I need the piece that joins the rear handlebar's stem to the back of the robot's column. The column's back is a flat 6 mm wall with four 6.6 mm holes, 48 mm apart across and 60 mm apart up the column; take their centre as datum. Screws can only be put in from inside the column. The stem is an aluminium tube, 110 mm wide and 60 mm deep with a 3 mm wall. It meets the column's back at 41 degrees, so its mitred end is 110 mm wide and 92 mm high, centred 1.5 mm above the datum. Two 3 mm gussets, 90 mm apart inside, brace the stem from below and need about 25 mm of height under it.

Somebody leaning on the handles, with the station's own weight, makes about 115 N m here, pulling the top away. Indoor use, 40 a year.

The joint has to carry 115 N m and be screwed from the far side, so the threads belong in this piece. I make it a flat 8 mm plate of 6061, which welds to the stem and gussets. It is laser cut and then tapped M6 at the four holes. An M6 x 14 screw passes the 6 mm wall and fills all 8 mm of thread.

If the plate pivots on its bottom edge, the upper screws stand 100 mm above it and the lower ones 40 mm. Each upper screw then pulls 115,000 / (2 x (100 + 40² / 100)) = 500 N, which is light for M6.

The plate is 126 mm wide, which leaves 8 mm on each side of the tube for the weld. Its 140 mm height leaves over 20 mm above the tube, and room below it for the gussets' ends. The corners are rounded to 6 mm. It is anodised together with the welded stem.

CAD program (CadQuery, mm):

```python
"""Stem foot."""

import cadquery as cq

STEM = (60, 110)
STEM_PLATE_T, STEM_FOOT_W, STEM_FOOT_H = 8, 394, 140
STEM_FOOT_SCREWS = [(y, STEM_FOOT_W + w) for y in (-24, 24) for w in (-30, 30)]


def make_stem_foot():
    return (
        cq.Workplane("XY")
        .rect(STEM[1] + 16, STEM_FOOT_H)
        .extrude(STEM_PLATE_T)
        .edges("|Z")
        .fillet(6)
        .faces(">Z")
        .workplane(origin=(0, 0, STEM_PLATE_T))
        .pushPoints([(y, w - STEM_FOOT_W) for y, w in STEM_FOOT_SCREWS])
        .hole(6)
    )


result = make_stem_foot()
```
